Two arms swing together on a common axis, one outside each frame of a switch. Join them, 28 mm from that axis, with a part that also strikes the switch's operator.

Measure from the outer face of the drive arm. That arm is 4 mm thick with an 8.2 mm hole. The operator is a 4 mm plate at 7 to 11 mm, with a curved slot 9.6 mm wide in which your part runs. The idle arm's inner face is at 133.4 mm; it is 3 mm thick with a 5.5 mm hole.

The drive arm can be joined for good on the bench. The idle arm goes on last, after the frames are in place, and must come off for repair. The blow of each switching lands at the operator; forcing a stuck switch puts about 500 N there. The number needed is 1,500 a year.

A plain length of 8 mm bright bar is enough. It fits the drive arm's 8.2 mm hole, where it is welded in a jig, and leaves 1.6 mm of play in the operator's slot. The bar's drawn surface is already smooth enough to strike and slide, so the only work is sawing, tapping and tumbling, then zinc plating once the drive arm is welded on. Plated earlier, the zinc would give off harmful fumes in welding and leave pores in the weld.

It is 133.4 mm long, from the drive arm's outer face to the idle arm's inner face. That end is tapped M5, 11 mm deep, and the idle arm is screwed against it. The screw is what lets that arm go on last.

The load sits close to the welded end: the operator's middle is 5 mm from the arm's face. So 500 N x 5 mm = 2.5 N m, and an 8 mm round sees about 50 MPa. S235 has ample room for the shock on top.

The model, in FreeCAD:

```python
"""Bail rod. z = 0 is the tapped end, at the idle arm's inner face; the drive arm's outer face is at z = 133.4."""

import FreeCAD as App
import Part
from FreeCAD import Vector

FRAME_T = 2.5
HEAVY = 4
PLAY = 0.2
PIN_D = 8
SPACER = 5
POLE_PITCH = 38
ROD_THREAD = 11
FAR = 50  # inner face of the far frame
HEX_L = 3 * POLE_PITCH + HEAVY
NEAR = FAR - HEX_L - SPACER - 2 * PLAY
DRIVE_Y = FAR + FRAME_T + 0.5
IDLE_Y = NEAR - FRAME_T - 0.5
ROD_L = DRIVE_Y + HEAVY - IDLE_Y

rod = Part.makeCylinder(PIN_D / 2, ROD_L)
rod = rod.cut(Part.makeCylinder(4.2 / 2, ROD_THREAD + 3))
rod = rod.cut(Part.makeCylinder(2.5, ROD_THREAD))  # M5

result = rod
Part.show(result)
```
